A rod antenna has to hang upright beside a sloping leg of our drone. The leg is a 22 mm aluminium tube, 31° from the vertical.

Take as datum the point on the tube's axis at the holder's height. The antenna's axis is vertical and passes 22 mm to one side of that point, square to the plane in which the leg leans. Its base is 10 mm across, with its upper face 8 mm below the datum. An M6 stud rises 11 mm from it and takes a nut 10 mm across flats and 3 mm high, with a thin coax leaving on top.

The heavier antenna weighs 22 g and is 208 mm long; a hard landing at 62 m/s² makes that 1.4 N. The place is open to rain and sun. Two per aircraft, 400 a year.

With 1.4 N to carry, shape matters more than strength. A sleeve along the slanted leg and a level tab for the antenna would need a skewed set-up to mill. Printed in PA12 powder they are one piece without a tool.

The sleeve is 24 mm long and 28 mm across, with a 22.2 mm bore, so 0.1 mm of glue holds it on the tube. Its wall is 2.9 mm.

The tab is 14 mm wide and 6 mm thick, with a 6.4 mm hole for the stud. The 11 mm stud leaves 5 mm above the tab, enough for the 3 mm nut. The nut's corners clear the sleeve by about 2 mm, so it can turn.

The part in FreeCAD (millimetres):

```python
"""Antenna holder."""

import math
import FreeCAD as App
import Part
from FreeCAD import Vector


def sin(angle):
    return math.sin(math.radians(angle))


def cos(angle):
    return math.cos(math.radians(angle))


BOND = 0.1  # glue line
STRUT_D = 22
SPLAY = 31
CLAMP_Y = 22


def rods(points, diameter, z0, z1, plane=App.Placement()):
    """Cylinders square to a plane, for bosses and holes."""
    cylinders = []
    for x, y in points:
        cylinder = Part.makeCylinder(diameter / 2, z1 - z0)
        cylinder.Placement = plane * App.Placement(Vector(x, y, z0), App.Rotation())
        cylinders.append(cylinder)
    return cylinders


CENTRE = [(0, 0)]
DOWN_LEG = App.Placement(
    Vector(0, 0, 0),
    App.Rotation(
        Vector(cos(SPLAY), 0, sin(SPLAY)),
        Vector(0, -1, 0),
        Vector(sin(SPLAY), 0, -cos(SPLAY)),
        "ZXY",
    ),
)
STRUT_SEAT = STRUT_D + 2 * BOND

y0, y1 = CLAMP_Y - 12, CLAMP_Y
slot = Part.Wire([
    Part.LineSegment(Vector(7, y0, -8), Vector(7, y1, -8)).toShape(),
    Part.Arc(Vector(7, y1, -8), Vector(0, y1 + 7, -8), Vector(-7, y1, -8)).toShape(),
    Part.LineSegment(Vector(-7, y1, -8), Vector(-7, y0, -8)).toShape(),
    Part.Arc(Vector(-7, y0, -8), Vector(0, y0 - 7, -8), Vector(7, y0, -8)).toShape(),
])
clamp = Part.Face(slot).extrude(Vector(0, 0, 6))

part = clamp.fuse(rods(CENTRE, STRUT_D + 6, -12, 12, DOWN_LEG)).removeSplitter()
part = part.cut(rods(CENTRE, STRUT_SEAT, -30, 30, DOWN_LEG) + rods([(0, CLAMP_Y)], 6.4, -8, 0))

result = part.removeSplitter()
Part.show(result)
```
